Job: close one broad side of a robot arm's tubular link, and carry its share of the bending. The tube has two such sides.

Datum: link axis; z from the root joint's output seam; this side faces +x.

- Root joint: flats at x = 58.8. Shoulder screws, 6 mm, at z = 24 (y = ±20) and z = 111 (y = 0); an M5 at z = 198. A bearing cap ends at z = 10.9.
- End plug: flat at x = 58.95, M5 threads at z = 522 and 550. The elbow's covers begin at z = 565.3.
- Neighbouring side sheets: 45° lips whose outer faces lie 66.6 from the axis. Each has fourteen 3.3 holes at x = 47.2, y = ±47.0, from z = 28 at a pitch of 40.

At the root the link takes 790 N m. The tube must slide over the joint and come off again. Outdoor use; 16 a year.

Sheet metal suits this: one laser cut and two 45° bends. I use 2 mm 5052-H32, which folds well at a 3 mm inside radius.

With the opposite sheet 120 mm away, 790 N m puts 6.6 kN into this one. Shared by the three shoulder screws, that presses on the edges of their holes with 6,600 / (3 × 6 × 2) = 183 MPa, just under the alloy's yield of about 190.

The outer face is at x = 61, so the inside lies at 59: 0.2 mm clear of the joint's flats, enough to slide. The 30 mm laps lie on the side sheets' lips, with the rivet row 12.5 mm from the edge.

Play at the root would let the arm wag. The three 6 mm holes are therefore reamed together with the joint's collars, which makes link and joint a pair. The M5 holes are plain 5.5. The sheet runs from z = 12 to 565, between bearing cap and elbow covers.

The part in CadQuery (millimetres):

```python
"""Link cover."""

from math import pi, sqrt, tan
import cadquery as cq

CLEAR = {3: 3.4, 4: 4.5, 5: 5.5, 6: 6.6, 8: 9, 10: 11, 12: 13.5, 16: 17.5}
EDGE_BREAK = 0.2  # all cut edges of metal are broken so by hand; it is drawn on the long ones of sheets and rims that a hand meets
NECK_LENGTH = 80
ROLLER_WIDTH = 13  # crossed roller bearings
TAPER_WIDTH = 17
TAPER_GAP = 9
ROLL_STRETCH = 2 * TAPER_WIDTH + TAPER_GAP - ROLLER_WIDTH  # a link turns on the taper roller bearings, which lie inside it
LINK_LENGTH = 755
LINK_AF, LINK_CHAMFER, LINK_T, LINK_LAP = 122, 25, 2, 30
PLUG_SEAM = LINK_LENGTH - 2 * NECK_LENGTH
PLUG_SCREWS_Z = (45, 73)
ROLL_SCREWS_Z = (81, 168)
LINK_START, LINK_END = 12, PLUG_SEAM - 30
ROOT_SCREW_Z = 24
ROOT_SCREW_Y = 20
FIT_D = 6
SEAM_RIVETS_Z, SEAM_RIVET_AT = range(28, 549, 40), 17.5
BEND_RADIUS = 3  # inside the bends

half, flat = LINK_AF / 2, LINK_AF / 2 - LINK_CHAMFER
lean = LINK_LAP / sqrt(2)
step = LINK_T / sqrt(2)
inner_flat = flat - LINK_T * tan(pi / 8)

# The section of the bent sheet, outside first
part = (
    cq.Workplane("XY", origin=(0, 0, LINK_START))
    .polyline([
        (half - lean, -flat - lean),
        (half, -flat),
        (half, flat),
        (half - lean, flat + lean),
        (half - lean - step, flat + lean - step),
        (half - LINK_T, inner_flat),
        (half - LINK_T, -inner_flat),
        (half - lean - step, -flat - lean + step),
    ])
    .close()
    .extrude(LINK_END - LINK_START)
)
part = part.edges("|Z").edges(">>X[-2]").fillet(BEND_RADIUS)
part = part.edges("|Z").edges(">X").fillet(BEND_RADIUS + LINK_T)

# The long edges of both ends and both laps
part = (
    part.faces("<Z or >Z or <X")
    .edges()
    .filter(lambda edge: abs(edge.Length() - LINK_T) > 0.01)
    .chamfer(EDGE_BREAK)
)

# The rows along both laps of a link cover, which faces +x
rivet_lean = SEAM_RIVET_AT / sqrt(2)
for side in (1, -1):
    lap = cq.Plane(origin=(half - rivet_lean, side * (flat + rivet_lean), 0), xDir=(0, 0, 1), normal=(1, side, 0))
    part = part.copyWorkplane(cq.Workplane(lap)).pushPoints([(z, 0) for z in SEAM_RIVETS_Z]).hole(3.3, LINK_T)

front = cq.Workplane("YZ", origin=(half, 0, 0))
link_screws = [(0, z) for z in (ROLL_STRETCH + ROLL_SCREWS_Z[1], *[PLUG_SEAM - z for z in PLUG_SCREWS_Z])]
part = part.copyWorkplane(front).pushPoints(link_screws).hole(CLEAR[5], LINK_T)

# Their shoulders carry the link's bending into the roll joint; the link still comes off.
fitted_screws = [(ROOT_SCREW_Y, ROOT_SCREW_Z), (-ROOT_SCREW_Y, ROOT_SCREW_Z), (0, ROLL_STRETCH + ROLL_SCREWS_Z[0])]
part = part.copyWorkplane(front).pushPoints(fitted_screws).hole(FIT_D, LINK_T)

result = part
```
